The turret is the rotating link between a robot's base and its lower arm. From the turning axis at floor level (x forward, y left, z up, mm), it sits on a reducer at z = 195: pilot 380, 24 M12 screws on 410. The reducer's flange has 24 tapped holes on that circle, the first 7.5° off x, and 24 through holes midway between them. Motor 1 stands at (0, 170, 312), shaft down. The shoulder axis runs along y at x = 295, z = 580. Its reducer seats at y = −38 (pilot 330, 24 M12 on 365) and its motor at y = 52. Both motors have 114.3 pilots and four M12 on 200. A gas spring's anchor, with four M16 at ±66, ±40, stands at (−150, −245, 260) and takes 38.5 kN. A 130 mm cable tube passes through with a seal. A stop lever's tip waits at radius 252, z = 184 to 209. The lower arm stops on two buffers, 55 across and 22 high on M12 studs. Their faces stand at y = −4 and radius 268 about the shoulder axis, 41° below forward and 122° above it. A limit switch takes two M5 at (365 ± 18, −38, 320), a cable mast two M8 at (−135 ± 22, 62, 288) and a cable post two M8 at (−232, −120 ± 22, 260). The shoulder drive peaks at 13,400 N m. Make 1,000 a year.

A disc, a hollow upright and a shoulder drum have to hold gears, grease and two reducers true to each other. One ductile iron sand casting does that without joints, and bears the reversing load.

One core forms the gear room and the upright. Left of the upright's window its rear wall is about 34 mm thick, because the reaching arm pulls there. A plinth ties that corner to motor 1's boss. The spring's shelf is 42 mm thick after milling.

The shoulder motor's pilot is bored through from the reducer's side, so the two run in line. Motor 1's pilot has a position tolerance of 0.07 mm to the lower reducer's, which keeps the gear backlash.

The shoulder, motor 1 and the shelf block a driver from above over part of the lower ring. Sixteen screws therefore go in from above, through counterbores, and eight from below into tapped holes. A cast dog reaches 300 mm radius to meet the stop lever.

The model, in CadQuery:

```python
"""Turret."""

import math
import cadquery as cq


def up(z, x=0, y=0):
    return cq.Plane((x, y, z), (1, 0, 0), (0, 0, 1))


def down(z, x=0, y=0):
    return cq.Plane((x, y, z), (1, 0, 0), (0, 0, -1))


def right(y, x=0, z=0):
    return cq.Plane((x, y, z), (1, 0, 0), (0, -1, 0))


def left(y, x=0, z=0):
    return cq.Plane((x, y, z), (1, 0, 0), (0, 1, 0))


def front(x, y=0, z=0):
    return cq.Plane((x, y, z), (0, 1, 0), (1, 0, 0))


def offset(plane, d):
    return cq.Plane(plane.toWorldCoords((0, 0, d)), plane.xDir, plane.zDir)


def polar(r, angle):
    return r * math.cos(math.radians(angle)), r * math.sin(math.radians(angle))


def radial(r, angle, y, x=0, z=0):
    """On the rim of a drum whose axis runs along y."""
    u, v = polar(r, angle)
    return cq.Plane((x + u, y, z + v), (0, 1, 0), (u, 0, v))


def ring(pcd, count, start=0):
    return [polar(pcd / 2, start + 360 * k / count) for k in range(count)]


def grid(xs, ys):
    return [(x, y) for x in xs for y in ys]


def four(x, y):
    return grid((-x, x), (-y, y))


def oblong(x0, x1, y0, y1, r=0):
    return [(x0, y0, r), (x1, y0, r), (x1, y1, r), (x0, y1, r)]


STOCK = 4
LEAD_IN = 0.8
DRILL_POINT, JIG_POINT = 140, 118
PITCH = {5: 0.8, 8: 1.25, 12: 1.75, 16: 2}
GREASE_PITCH = 1  # M10 x 1 of DIN 71412 nipples and DIN 908 plugs
CENTRE = [(0, 0)]
SHOULDER_X, SHOULDER_Z = 295, 580
MOTOR_PILOT, MOTOR_PCD, MOTOR_SCREW = 114.3, 200, 12
PILOT_HEIGHT = 3
SWIVEL_CASE_HOLES = ring(410, 24, 7.5)
SWIVEL_THROUGH_HOLES = ring(410, 24)
MAIN_CASE_HOLES = ring(365, 24, 7.5)
PILOT_PLAY = 0.02  # puts the large pilots well inside H7

SWIVEL_Z = 195
LEVER_Z = 184
DISC = [(0, 166), (245, 166, 3), (247, 213, 4), (262, 215, 4), (262, 243, 10), (192, 248, 12), (176, 282, 16), (94, 286, 4), (92, 296, 2), (0, 296)]
DISC_ROOM = [(0, 130), (224, 130), (226, 166), (225, SWIVEL_Z - STOCK), (186, SWIVEL_Z - STOCK), (186, 232), (158, 232, 5), (154, 268, 8), (68, 268), (68, 320), (0, 320)]
MOTOR_1_Y, MOTOR_1_Z, TUBE_SEAL_Z = 170, 312, 270
SHOULDER_Y, MOTOR_GAP = -38, 90  # the reducer's seat, and from there to the motor's
SHOULDER_PARTING = -8
SHOULDER_DRUM = [(0, STOCK), (226, STOCK), (227, STOCK - 1), (228, SHOULDER_Y - SHOULDER_PARTING), (226, -135, 14), (204, -135, 6), (200, -42, 6), (186, -42, 6), (178, -MOTOR_GAP + 2, 14), (136, -MOTOR_GAP + 2), (132, -MOTOR_GAP - STOCK), (0, -MOTOR_GAP - STOCK)]
REDUCER_ROOM = [(0, 40), (161, 40), (161, -51), (140, -51), (138, -59, 4), (53, -59), (53, -110), (0, -110)]
UPRIGHT = [(225, 92, 238, -82, 118), (270, 94, 268, -50, 108), (330, 96, 318, -37, 98), (420, 90, 350, -35, 92), (560, 76, 350, -34, 88)]  # z, x from and to, y from and to
UPRIGHT_FLOOR, REAR_WALL_X, WINDOW_Y = 300, 130, 44  # left of the core's window, a rear wall takes the pull of the reaching arm
UPRIGHT_ROOM = [(250, UPRIGHT_FLOOR, 14), (282, 340, 14), (190, 368, 100)]
PLINTH, PLINTH_Z = oblong(70, 125, 62, 130, 12), 270  # joins the upright's rear corner to the boss of motor 1
STOP_RADIUS = 268
STOP_Y = -4
STOP_ANGLES = (-41, 122)
BUFFER_HEIGHT = 22
SPRING_Y = -245
ANCHOR_X = -150
SHELF_Y, SHELF_Z, MAST_Z = -305, 260, 288
SWIVEL_DOG = [(300, 15, 6), (256, 24, 20), (234, 46), (234, -46), (256, -24, 20), (300, -15, 6)]


def buffer_seat(radius, angle, way, y, x=0, z=0):
    nx, nz = polar(way, angle + 90)
    return offset(cq.Plane(radial(radius, angle, y, x, z).origin, (0, 1, 0), (nx, 0, nz)), -BUFFER_HEIGHT)


BUFFER_SEATS = [buffer_seat(STOP_RADIUS, angle, way, STOP_Y, SHOULDER_X, SHOULDER_Z) for angle, way in zip(STOP_ANGLES, (1, -1))]
GAUGE_ANGLE = -16
SHOULDER_GAUGE = radial(234, GAUGE_ANGLE, 8, SHOULDER_X, SHOULDER_Z)
SHOULDER_SEAT = right(SHOULDER_Y, SHOULDER_X, SHOULDER_Z)
MOTOR_1_SEAT = up(MOTOR_1_Z, 0, MOTOR_1_Y)
MOTOR_2_SEAT = left(SHOULDER_Y + MOTOR_GAP, SHOULDER_X, SHOULDER_Z)
SHELF = up(SHELF_Z, ANCHOR_X, SPRING_Y)
MAST = up(MAST_Z, -135, 62)
STAY = up(SHELF_Z, -232, -120)
SWITCH_RADIUS = 269
SWITCH_ANGLE = -75
SWITCH = cq.Plane(SHOULDER_SEAT.toWorldCoords(polar(SWITCH_RADIUS, SWITCH_ANGLE)), SHOULDER_SEAT.xDir, SHOULDER_SEAT.zDir)


def outline(points, plane):
    """The closed line round the corners (x, y, radius)."""
    turns = []
    for before, corner, after in zip(points[-1:] + points[:-1], points, points[1:] + points[:1]):
        here = cq.Vector(*corner[:2])
        if len(corner) < 3 or not corner[2]:
            turns.append((here,))
            continue
        a, b = (cq.Vector(*before[:2]) - here).normalized(), (cq.Vector(*after[:2]) - here).normalized()
        half = math.acos(a.dot(b)) / 2
        run, rise = corner[2] / math.tan(half), corner[2] / math.sin(half) - corner[2]
        turns.append((here + a * run, here + (a + b).normalized() * rise, here + b * run))
    line = cq.Workplane(plane).moveTo(turns[0][0].x, turns[0][0].y)
    for turn, following in zip(turns, turns[1:] + turns[:1]):
        if len(turn) == 3:
            line = line.threePointArc(turn[1], turn[2])
        if (following[0] - turn[-1]).Length > 1e-6:
            line = line.lineTo(following[0].x, following[0].y)
    return line.close()


def spin(profile, plane=up(0)):
    """Revolves a profile (radius, z) about the plane's normal."""
    section = cq.Plane(plane.origin, plane.xDir, plane.yDir * -1)
    return outline(profile, section).revolve(360, (0, 0, 0), (0, 1, 0))


def slab(points, plane, height):
    return outline(points, plane).extrude(height)


def rod(d, plane, height):
    return cq.Workplane(plane).circle(d / 2).extrude(height)


def boss(points, plane, height, edge, both_edges=False):
    """A cast block that stands on the plane, with a rounded top edge."""
    block = slab(points, up(0), height).edges(">Z or <Z" if both_edges else ">Z").fillet(edge)
    return cq.Workplane(obj=block.val().moved(plane.location))


def blend(part, radius, point):
    """Rounds the inside corner of a casting whose edge passes this point."""
    spot = cq.Vertex.makeVertex(*point)
    edge = min(part.edges().vals(), key=lambda e: e.distance(spot))
    return part.newObject([edge]).fillet(radius)


def buffer_lug(seat, centre, points, width):
    """A cast lug behind a buffer; its outline's u points to the axis."""
    inward = math.copysign(1, seat.yDir.dot(centre - seat.origin))
    plane = cq.Plane(seat.toWorldCoords((-30, 0, 0)), seat.yDir, seat.xDir)
    return boss([(inward * u, *rest) for u, *rest in points], plane, width, 5, both_edges=True)


def arc_slot(pcd, middle, span, width, plane):
    a, b, near, far = middle - span / 2, middle + span / 2, (pcd - width) / 2, (pcd + width) / 2
    tips = [cq.Vector(*polar(pcd / 2, end)) + cq.Vector(*polar(width / 2, end + turn)) for end, turn in ((a, -90), (b, 90))]
    return (
        cq.Workplane(plane)
        .moveTo(*polar(far, a))
        .threePointArc(polar(far, middle), polar(far, b))
        .threePointArc(tips[1], polar(near, b))
        .threePointArc(polar(near, middle), polar(near, a))
        .threePointArc(tips[0], polar(far, a))
        .close()
    )


def land(plane, d, inner):
    """A round face."""
    return spin([(inner / 2, 0), (d / 2, 0), (d / 2, STOCK), (inner / 2, STOCK)], plane)


def bore(plane, d, depth, lead=LEAD_IN):
    r = d / 2
    return spin([(0, -depth), (r, -depth), (r, -lead), (r + lead, 0), (0, 0)], plane)


def pad(plane, length, width, r=25):
    """A flat; the plane is its floor."""
    return slab(oblong(-length / 2, length / 2, -width / 2, width / 2, r), plane, STOCK)


def drill(plane, points, d, depth, kind="tap", counterbore=None, pitch=0):
    """Holes; counterbore: diameter, height over the plane; pitch: of a fine thread."""
    core, deep, angle = d, depth, DRILL_POINT
    if kind == "tap":
        pitch = pitch or PITCH[d]
        core, deep = round(d - pitch + 1e-6, 1), depth + 2 * pitch
    elif kind == "jig ream":
        core, angle = d - 0.3, JIG_POINT
    mouth = [(0, counterbore[1]), (counterbore[0] / 2, counterbore[1]), (counterbore[0] / 2, 0)] if counterbore else [(0, 0)]
    tip = deep + core / 2 / math.tan(math.radians(angle / 2))
    hole = spin(mouth + [(d / 2, 0), (d / 2, -depth), (core / 2, -depth), (core / 2, -deep), (0, -tip)]).val()
    return cq.Workplane(plane).pushPoints(points).eachpoint(lambda place: hole.moved(place), True)


def gauge_hole(plane, depth=8):
    """One of two across a joint, which stand parallel at the axis's zero and then take the mastering gauge's pins."""
    return drill(plane, CENTRE, 6, depth, "jig ream")


def grease_way(plane, points, depth, counterbore=None):
    return drill(plane, points, 10, depth, "tap", counterbore, GREASE_PITCH)


def motor_screws(plane):
    return drill(plane, ring(MOTOR_PCD, 4, 45), MOTOR_SCREW, 1.75 * MOTOR_SCREW)


def turret_skin():
    upright = cq.Solid.makeLoft([outline(oblong(x0, x1, y0, y1, 22), up(z)).val() for z, x0, x1, y0, y1 in UPRIGHT])
    part = (
        cq.Workplane(obj=upright)
        .cut(rod(400, left(-80, SHOULDER_X, SHOULDER_Z), 240))
        .union(spin(SHOULDER_DRUM, SHOULDER_SEAT))
        .union(spin(DISC))
        .union(slab(oblong(-95, 95, MOTOR_1_Y - 95, MOTOR_1_Y + 95, 18), up(217), MOTOR_1_Z + STOCK - 217))
        .union(slab(PLINTH, up(PLINTH_Z), MOTOR_1_Z + STOCK - PLINTH_Z))
    )
    part = blend(part, 4, (102, 93, MOTOR_1_Z + STOCK))
    shelf = [(-60, SHELF_Y, 12), (-60, -150), (-200, -80), (-256, -80, 12), (-256, -165, 20), (-240, -185, 20), (-240, SHELF_Y, 12)]
    part = (
        part.union(slab(shelf, up(SHELF_Z + STOCK - 46), 46))
        .union(slab(oblong(-172, -98, 36, 88, 8), up(245), MAST_Z + STOCK - 245))
        .union(boss(oblong(12, 68, 217, 263, 8), right(-200), 105, 5))
    )
    for x in (-130, 130):
        part = part.union(boss(oblong(x - 26, x + 26, -263, -217, 8), left(200), 100, 5))
    part = (
        part.union(boss(SWIVEL_DOG, up(LEVER_Z + 2), 56, 3, both_edges=True))
        .union(slab([(60, -296), (76, -258, 40), (140, -216), (60, -216)], up(220), 18))
        .union(slab([(250, 285), (398, 298, 12), (420, 400), (250, 400)], right(-6), -6 - SHOULDER_Y + STOCK))
        .union(arc_slot(510, -35, 30, 24, up(217)).extrude(22))
    )
    for seat in BUFFER_SEATS:
        part = part.union(buffer_lug(seat, SHOULDER_SEAT.origin, [(60, 0), (-34, 0, 8), (-30, -34, 16), (75, -100)], 68))
    part = blend(part, 4, (159, 50, SHOULDER_Z))
    return (
        part.union(slab([(26, 60), (26, -34), (98, 46), (98, 60)], offset(BUFFER_SEATS[0], -30), 24))
        .union(spin([(0, -12), (14, -12), (12, 0, 2), (0, 0)], SHOULDER_GAUGE))
    )


def turret_room():
    return (
        spin(DISC_ROOM)
        .union(rod(76, up(229, 0, MOTOR_1_Y), 96))
        .union(spin(REDUCER_ROOM, SHOULDER_SEAT))
        .union(boss([(-20, UPRIGHT_FLOOR, 12), *UPRIGHT_ROOM, (110, 420, 14), (-20, 420, 12)], right(WINDOW_Y), 61, 10, both_edges=True))
        .union(boss([(REAR_WALL_X, UPRIGHT_FLOOR, 12), *UPRIGHT_ROOM, (REAR_WALL_X, 407, 12)], right(74), 50, 10, both_edges=True))
    )


part = turret_skin().cut(turret_room())

# swivel reducer's seat, tube seal and datum bore
part = (
    part.cut(land(down(SWIVEL_Z), 446, 346))
    .cut(bore(down(SWIVEL_Z), 380 + PILOT_PLAY, 37))
    .cut(bore(down(TUBE_SEAL_Z - 2), 160, 14, 0))
    .cut(bore(down(TUBE_SEAL_Z + 12), 142, 16, 0))
    .cut(drill(down(SWIVEL_Z), [SWIVEL_THROUGH_HOLES[k] for k in (-6, -3, -2, -1, 0, 1, 2, 8)], 12, 23))
)

# motor 1 face, its inner strip and the undercut under the shoulder
part = (
    part.cut(pad(up(MOTOR_1_Z, 0, MOTOR_1_Y + 25), 210, 160, 10))
    .cut(pad(up(MOTOR_1_Z, -28, 98), 154, 60, 10))
    .cut(rod(125, up(MOTOR_1_Z, 41, 123), STOCK))
    .cut(bore(MOTOR_1_SEAT, MOTOR_PILOT, PILOT_HEIGHT + 1))
    .cut(motor_screws(MOTOR_1_SEAT))
)

# anchor shelf, mast pad and stay pad
part = (
    part.cut(pad(SHELF, 200, 140))
    .cut(pad(MAST, 79, 70, 10))
    .cut(pad(STAY, 70, 100, 10))
    .cut(drill(up(240), [SWIVEL_CASE_HOLES[k] for k in range(3, 22) if k not in (5, 6, 16)], 13.5, 50, "drill", (20, 78)))
    .cut(drill(SHELF, four(66, 40), 16, 28))
    .cut(drill(MAST, grid((-22, 22), (0,)), 8, 12))
    .cut(drill(STAY, grid((0,), (-22, 22)), 8, 15))
    .cut(grease_way(up(280), [(40, -130), (-60, -125)], 16, (20, 10)))  # axis 1 grease inlet and vent
)

# shoulder face; the motor's pilot is bored through from the reducer's side, so that the two run in line
part = (
    part.cut(land(SHOULDER_SEAT, 464, 316))
    .cut(bore(SHOULDER_SEAT, 330 + PILOT_PLAY, 51))
    .cut(bore(offset(SHOULDER_SEAT, -59), MOTOR_PILOT, 36, 0))
    .cut(drill(SHOULDER_SEAT, MAIN_CASE_HOLES, 12, 28))
    .cut(pad(SWITCH, 90, 80))
    .cut(drill(SWITCH, grid((-18, 18), (0,)), 5, 10))
    .cut(drill(right(-303, 40, 240), CENTRE, 16, 28, "tap", (30, 4)))  # fork bracket thread
)

# motor 2 face; the pilot is there already and gets only its lead-in
part = (
    part.cut(land(MOTOR_2_SEAT, 280, 70))
    .cut(bore(MOTOR_2_SEAT, MOTOR_PILOT, LEAD_IN))
    .cut(motor_screws(MOTOR_2_SEAT))
    .cut(grease_way(MOTOR_2_SEAT, [(0, 112)], 35))  # axis 2 grease inlet
)

# buffer threads and gauge holes
for seat in BUFFER_SEATS:
    part = part.cut(drill(seat, CENTRE, 12, 20))
part = part.cut(gauge_hole(front(246, 0, 177))).cut(gauge_hole(SHOULDER_GAUGE))

result = part
```
